A mitred corner in a simulator's wheel frame needs reinforcing on its outer side. Two steel tubes, both 44.45 mm deep, meet there with their outer faces in one plane. One runs horizontally to the rear; the other runs down and rearward, at 71° to the first.

Take the crossing of their middle lines as datum. A speaker's boss limits the room on the horizontal tube to 120 mm from it, and another plate limits the sloping tube to 200 mm. The tubes' edges are rounded, by 4.8 mm on the horizontal tube and 3.2 mm on the sloping one, and the part must be weldable all round.

A rider leaning on the wheel with 500 N puts 110 N m on each corner. Assume that the mitre's own weld may be poor. Riders brush past when they climb in. There are two corners on each machine, so 80 a year.

If the mitre's weld is to be ignored, this plate must carry the corner alone. An angle-shaped plate laid flat over both tubes does that. It is S235, 4.76 mm thick, laser cut and left flat.

Each leg is 36.45 mm wide, so 4 mm of tube stays bare on both sides for a fillet weld, except in the inner corner. On the horizontal tube all of this is rounding: the plate's edge stands 0.8 mm past the flat, and the weld fills the gap of less than 0.1 mm. Its section modulus is 4.76 x 36.45² / 6 = 1,054 mm³, and 110 N m gives 104 MPa, less than half of yield.

The legs reach 85 mm from the datum, well past the mitre and short of the speaker and the other plate. The inner corner has a 30 mm radius, because the bending stress gathers there. This radius carries the plate past the tubes: about 26 mm of its edge hangs free, by up to 15 mm, and can't be welded from outside. There the weld must run behind the plate, along the inner edge of each tube for 21 mm from their corner. The outer corner has 14 mm and the leg ends 5 mm, which leaves no sharp point for a passing leg. Either face can lie on the tubes, so the same piece fits the left and the right corner.

CAD program (OpenSCAD, mm):

```openscad
// Gusset. Covers the mitre of the wheel frame; the origin is where the tubes' middle lines meet.

$fn = 96;

PLATE = 4.76;  // thickness
STRUT_H = 44.45;
UPRIGHT_LEAN = 19;
CORNER_MITRE = (90 + UPRIGHT_LEAN) / 2;
GUSSET_LEG = 85;

half = STRUT_H / 2 - 4;
reach = tan(CORNER_MITRE);
down = [-sin(UPRIGHT_LEAN), -cos(UPRIGHT_LEAN)] * GUSSET_LEG;
out = [cos(UPRIGHT_LEAN), -sin(UPRIGHT_LEAN)] * half;

function unit(v) = v / norm(v);

// Points of the arc that rounds corner p, on the way from a to b.
function arc(a, p, b, radius) =
    let (
        u = unit(a - p),
        v = unit(b - p),
        turn = atan2(cross(-u, v), -u * v),
        centre = p + unit(u + v) * radius / cos(turn / 2),
        first = p + u * radius * tan(abs(turn) / 2) - centre,
        start = atan2(first[1], first[0]),
        steps = ceil($fn * abs(turn) / 360)
    )
    [for (k = [0:steps])
        let (angle = start + turn * k / steps)
        centre + radius * [cos(angle), sin(angle)]];

// A face through corners [[u, v], radius].
module outline(corners) {
    n = len(corners);
    polygon([
        for (i = [0:n - 1])
            each arc(corners[(i + n - 1) % n][0], corners[i][0],
                     corners[(i + 1) % n][0], corners[i][1])
    ]);
}

module gusset() {
    linear_extrude(height = PLATE)
        outline([
            [[-GUSSET_LEG, half], 5],
            [[half * reach, half], 14],
            [down + out, 5],
            [down - out, 5],
            [[-half * reach, -half], 30],
            [[-GUSSET_LEG, -half], 5]
        ]);
}

gusset();
```
